Wanted: a tyre for the front wheels of a small robot car that schools use on smooth, dry floors.

- The rim has a barrel 33 mm across and 10.2 mm long. Outboard of it is a face 25.6 mm across, which ends 12.4 mm from the barrel's inner edge.
- The tyre goes on by hand, without glue, and a technician can replace it.
- It must not creep or come off when the wheel is steered under load.
- The wheel's centre is about 19 mm above the floor.
- Load: 1.8 N a wheel, up to 3.5 N on a bump.
- It needs grip for steering and should look like a car tyre.
- Two per car, 6,000 a year.

Grip on smooth floors and fitting by hand both point to soft natural rubber, cured in a shut mould.

The tyre is a cup. Its bore is moulded 2.5% under the barrel, at 32.2 mm, so it holds by its own stretch. The outer sidewall runs in to a lip of 25 mm, which closes round the rim's face and stops the tyre from moving inboard. A small flare at the open edge helps it over the barrel.

The wheel's height gives 38 mm across. That leaves 2.9 mm of rubber over the barrel, solid enough to need no air or foam. The width is 12.5 mm, just past the rim's face, so the rubber meets a wall first.

The tread has three grooves, 0.4 mm deep, with slanted sipes and shoulder notches in 32 pitches. They are shallow enough for the rubber to strip out of a mould that parts in the middle groove.

The part in CadQuery (millimetres):

```python
"""Tyre. A cup that is stretched over the rim's barrel; its outer sidewall closes round the rim's face."""

import cadquery as cq

LEAD_IN, ROOT_R = 0.3, 0.5
TYRE_D, TYRE_W = 38, 12.5
TYRE_SHOULDER_R = 1.5
TREAD_PITCHES, TREAD_DEPTH, TREAD_GROOVE = 32, 0.4, 0.5
TREAD_ROW = 3.7  # middle groove to side groove
SIPE_SLANT, SIPE_W, SIPE_DEPTH = 3, 0.7, 0.3
NOTCH_DOWN, NOTCH_IN = 1.5, 1.8  # a shoulder notch runs so far down the sidewall and into the tread
SIDEWALL_RING_D = 31.5
TYRE_STRETCH = 0.025  # moulded so much under the rim, and drawn as moulded
BARREL_D = 33
BARREL_L = 10.2
FACE_D = 25.6
FACE_Z = 12.4
SIDES = (-1, 1)

tread_r, middle = TYRE_D / 2, TYRE_W / 2
bore_r, lip_r = (d / 2 * (1 - TYRE_STRETCH) for d in (BARREL_D, FACE_D))

outline = [(bore_r, 2 * LEAD_IN), (BARREL_D / 2, 0), (tread_r, 0), (tread_r, TYRE_W), (SIDEWALL_RING_D / 2 + 0.4, TYRE_W), (SIDEWALL_RING_D / 2, TYRE_W - 0.3),
           (SIDEWALL_RING_D / 2 - 0.4, TYRE_W), (lip_r, FACE_Z - LEAD_IN), (lip_r, BARREL_L),
           (bore_r - ROOT_R, BARREL_L), (bore_r, BARREL_L - ROOT_R)]
half = (
    cq.Sketch()
    .polygon(outline + outline[:1])
    .vertices(">X")
    .fillet(TYRE_SHOULDER_R)
    .reset()
    .push([(tread_r, middle + row * TREAD_ROW) for row in (-1, 0, 1)])
    .rect(2 * TREAD_DEPTH, TREAD_GROOVE, mode="s")
    .reset()
)
tyre = cq.Workplane("XZ").placeSketch(half).revolve(360, (0, 0, 0), (0, 1, 0))

# two rows of slanted sipes, from groove to groove
a, b = -SIPE_SLANT / 2, (TREAD_ROW - TREAD_GROOVE) / 2 + 0.1
sipes = cq.Workplane("YZ", origin=(tread_r - SIPE_DEPTH, 0, 0))
for side in SIDES:
    z = middle + side * TREAD_ROW / 2
    sipes = sipes.polyline([(-a - SIPE_W / 2, z - b), (-a + SIPE_W / 2, z - b), (a + SIPE_W / 2, z + b), (a - SIPE_W / 2, z + b)]).close()
pitch = sipes.extrude(1)

# shoulder notches
for edge, inward in ((0, 1), (TYRE_W, -1)):
    notch = [(tread_r - NOTCH_DOWN, edge - inward), (tread_r + 1, edge - inward), (tread_r + 1, edge + inward * NOTCH_IN),
             (tread_r - SIPE_DEPTH, edge + inward * NOTCH_IN), (tread_r - NOTCH_DOWN / 2, edge + inward * 0.7), (tread_r - NOTCH_DOWN, edge + inward * 0.3)]
    pitch = pitch.union(cq.Workplane("XZ").polyline(notch).close().extrude(TREAD_GROOVE / 2, both=True))

tread = cq.Workplane("XY").polarArray(0, 0, 360, TREAD_PITCHES).eachpoint(lambda loc: pitch.val().moved(loc))

result = tyre.cut(tread)
```
